A humanoid's chest is an open cage. One part on each side ties its floor to the shoulder, and carries that side when the robot hangs from a hoist.

Heights are from the pelvis top, y from the middle, fore and aft:
- floor end: M5 threads at height 81.5, y 0 and ±38
- lower deck edge: M3 threads at 94, y 0 and ±34
- shelf edge: 2.9 mm tapping screws at 233, y ±30
- top deck edge: M3 threads at 353, y ±48
- shoulder bracket, flat on the outside: M5 screws enter from outside at 278 and 328, y ±29
- a shoulder flange begins at height 357; the front and back sheets end at y -60.7 and +63.4

Loads: 0.6 kN of lift, 10 mm outside the part's middle plane, and 60 N m about the shoulder axis. Leave access to the wiring inside. 20 a year.

The neighbours that screw to it lie flat against its inner or outer face, so this is a plate: 6 mm 6061-T6, laser-cut, then drilled and tapped in a jig.

It is 121 mm wide and ends at height 356.8, just under the shoulder flange. Three windows give access and save weight. The largest leaves two posts 11.5 mm wide, the weakest section. There 0.6 kN of lift gives 600 / (23 x 6) = 4 MPa, and its 10 mm offset adds 6,000 / 138 = 43 MPa in bending. The 60 N m adds about 8 MPa. The alloy yields at about 276.

At 6 mm the plate also gives the bracket's M5 screws enough thread, so no nuts are needed inside the cage. The screws into floor and decks are countersunk and lie flush. The top window stays between the bracket's screws, so each of them sits in solid metal.

The model, in CadQuery:

```python
"""Side plate."""

import cadquery as cq

CLEAR = {2: 2.4, 2.5: 2.9, 3: 3.4, 4: 4.5, 5: 5.5, 6: 6.6}  # ISO 273
SUNK_HEAD = 2.24  # ISO 10642, times the thread
SHOULDER_Z, CAGE_X, SIDE_Y, SIDE_T = 415, 160, 62, 6
CAGE_Z = (72, 360)
DECK_Z = 91
TOP_DECK_Z = 350
DECK_T = 6
SHELF_Z = 230
SHELF_T = 6
YOKE_R = 58


def corners(u, v, centre=(0, 0)):
    return [(centre[0] + a * u, centre[1] + b * v) for a, b in ((1, 1), (-1, 1), (-1, -1), (1, -1))]


def slab(y, z0, z1, radius):
    """Block with rounded corners, as thick as the plate, from -y to y and z0 to z1."""
    return (
        cq.Workplane("YZ", origin=(SIDE_X, 0, (z0 + z1) / 2))
        .rect(2 * y, z1 - z0)
        .extrude(SIDE_T)
        .edges("|X")
        .fillet(radius)
    )


SIDE_X = CAGE_X - SIDE_T
SIDE_LOW = [(y, DECK_Z - 9.5) for y in (-38, 0, 38)]
SIDE_TOP = [(y, TOP_DECK_Z + 3) for y in (-48, 48)]
SIDE_SHELF = [(y, SHELF_Z + SHELF_T / 2) for y in (-30, 30)]
SIDE_DECK = [(y, DECK_Z + DECK_T / 2) for y in (-34, 0, 34)]
GUSSET_POINTS = corners(29, 25, (0, -112))

part = slab(SIDE_Y - 1.5, CAGE_Z[0], SHOULDER_Z - YOKE_R - 0.2, 2)
for y, z0, z1 in ((49, 102, 222), (49, 244, 268), (20, 276, 342)):
    part = part.cut(slab(y, z0, z1, 6))

part = (
    part.copyWorkplane(cq.Workplane("YZ", origin=(CAGE_X, 0, 0)))
    .pushPoints(SIDE_LOW)
    .cskHole(CLEAR[5], SUNK_HEAD * 5, 90)
    .pushPoints([*SIDE_TOP, *SIDE_DECK])
    .cskHole(CLEAR[3], SUNK_HEAD * 3, 90)
    .pushPoints(SIDE_SHELF)
    .hole(CLEAR[3])
    .pushPoints([(y, z + SHOULDER_Z) for y, z in GUSSET_POINTS])
    .hole(5)
)

result = part
```
